- One pole of a robot's charging port. A dock's sprung contact presses on it when the robot drives in.
- Current: 8 A at 29.4 V, for hours at a time.
- The dock may meet it up to 40 mm off centre sideways, and 6 mm high or low.
- It sits on an insulating block. The second pole is centred 36 mm above or below, and at least 10 mm must stay clear between them.
- The block has M3 clearance holes 38 mm to each side of the centre. A 9 mm hole in the centre lets an 8 mm metal sleeve reach the contact's back. An M3 screw from the front clamps it, with the lead's lug behind it.
- Nothing may stand out of the front face.
- Wiped floors, damp air, repeated scraping.
- 240 a year.

Docking error sets the outline. Sideways the dock may land 40 mm off, so the strip is 100 mm long. For 6 mm of height error it is 18 mm high, which leaves 18 mm clear to the other pole. The corners are rounded to 4 mm.

Copper carries the current with little heat. Across a countersunk hole at least (18 − 6.8) × 3 = 34 mm² remain, so 8 A is only 0.24 A/mm². Tin plating keeps the surface from tarnishing in damp air, but only while it lasts: tin is soft, and the dock's scraping wears it through in time. The copper bared there tarnishes and makes a warmer contact, so look at that track at each service and change the strip once copper shows.

The 3 mm thickness comes from the screws: a 6.8 mm countersink is 1.7 mm deep and sinks an M3 head fully, with metal left beneath. The two outer screws only hold the strip in place. The middle one clamps the sleeve straight to the copper, with the lead's lug behind it. The blank is laser-cut, then drilled and countersunk in a jig.

CAD program (build123d, mm):

```python
"""Dock contact. The outer screws only keep it in its seat. The middle one clamps a brass sleeve and the lead's lug to its back, metal on metal, under a spring washer."""

from build123d import *

CLEAR = {3: 3.4, 4: 4.5, 5: 5.5, 6: 6.6}
CONTACT = (100, 18, 3)
CONTACT_SCREW_X = 38
CONTACT_R = 4
COUNTERSINK_D = 6.8


def contact_blank():
    with BuildPart() as blank:
        with BuildSketch():
            RectangleRounded(*CONTACT[:2], CONTACT_R)
        extrude(amount=CONTACT[2])
    return blank.part


with BuildPart() as contact:
    add(contact_blank())
    with Locations(*[(s * CONTACT_SCREW_X, 0, CONTACT[2]) for s in (-1, 0, 1)]):
        CounterSinkHole(CLEAR[3] / 2, COUNTERSINK_D / 2, counter_sink_angle=90)

result = contact.part
```
